Two cables follow a lift inside an energy chain that hangs in a cabinet. The chain's fixed end needs a shelf on the cabinet's wall.

- Wall: 2 mm steel sheet, upright; the shelf is joined to its inside for good before painting.
- The chain's end hangs under the shelf, its middle 23 mm from the wall. Its flange is 85 mm along the wall, 23 deep and 4 thick.
- It is held by two M5 × 8 screws from below, 36.5 mm to each side of the middle. Nothing can be held above the shelf while they are tightened.
- Both cables leave upward through collars of 17.5 mm diameter, 17 mm to each side of the middle.
- Load: the hanging chain and cables, under 50 N, swaying with every stroke.
- 300 a year.

A shelf and a leg make an angle, and one fold in 4 mm S235 gives it. The load would allow thinner sheet, but the M5 screws need threads in the shelf itself: 4 mm gives five turns, and an 8 mm screw through the 4 mm flange just fills them.

The shelf is 86 mm long, to carry the whole flange, and its free edge lies 41 mm from the wall. The leg is folded up, away from the chain. It lies flat on the wall, which gives the weld two long edges and spreads the sway over the thin sheet.

The cables' holes are 18 mm, a quarter of a millimetre clear of the collars all round. Their edges stay 6 mm from the start of the bend, so folding does not pull them oval. The two free corners are rounded by 4 mm, because hands reach past them.

The part in CadQuery (millimetres):

```python
"""Cable hanger.

The origin lies on the axis of the lift's column, level with the shelf's underside; z is up.
The wall's inner face is at y = 203, and the middle of the chain's end at x = -216, y = 180.
"""

import cadquery as cq

CAB_HALF = 205
SHEET = 2
ARM_CABLE = 14
CHAIN_AT, CHAIN_RADIUS, CHAIN_SIZE, CHAIN_LINES = (-216, -40), 110, (61, 23), (17, -17)
CHAIN_EAR = 12
BRACKET_SHEET, BRACKET_BEND, BRACKET_LEG = 4, 4, 24
HOSE_BRACKET_WIDE = 36

WALL_ROOT = CAB_HALF - SHEET - BRACKET_SHEET - BRACKET_BEND

# The chain's fixed end, and the rectangle that it lies on
x, y = CHAIN_AT[0], CHAIN_AT[1] + 2 * CHAIN_RADIUS
half = CHAIN_SIZE[0] / 2 + CHAIN_EAR + 0.5
x0, x1 = x - half, x + half
y0 = y - HOSE_BRACKET_WIDE / 2

ear = (CHAIN_SIZE[0] + CHAIN_EAR) / 2
bend_outer = BRACKET_SHEET + BRACKET_BEND

# The shelf, with its leg folded up for the cabinet's wall
bracket = (
    cq.Workplane("YZ", origin=(x0, 0, 0))
    .moveTo(y0, 0)
    .lineTo(WALL_ROOT, 0)
    .tangentArcPoint((bend_outer, bend_outer))
    .line(0, BRACKET_LEG)
    .line(-BRACKET_SHEET, 0)
    .line(0, -BRACKET_LEG)
    .tangentArcPoint((-BRACKET_BEND, -BRACKET_BEND))
    .lineTo(y0, BRACKET_SHEET)
    .close()
    .extrude(x1 - x0)
    .edges("|Z and <Y")
    .fillet(4)
)

# Holes for the chain's screws and for the cables
screw_holes = (
    cq.Workplane("XY")
    .pushPoints([(x - ear, y), (x + ear, y)])
    .circle(5 / 2)
    .extrude(BRACKET_SHEET)
)
cable_holes = (
    cq.Workplane("XY")
    .pushPoints([(x - v, y) for v in CHAIN_LINES])
    .circle((ARM_CABLE + 4) / 2)
    .extrude(BRACKET_SHEET)
)

result = bracket.cut(screw_holes).cut(cable_holes)
```
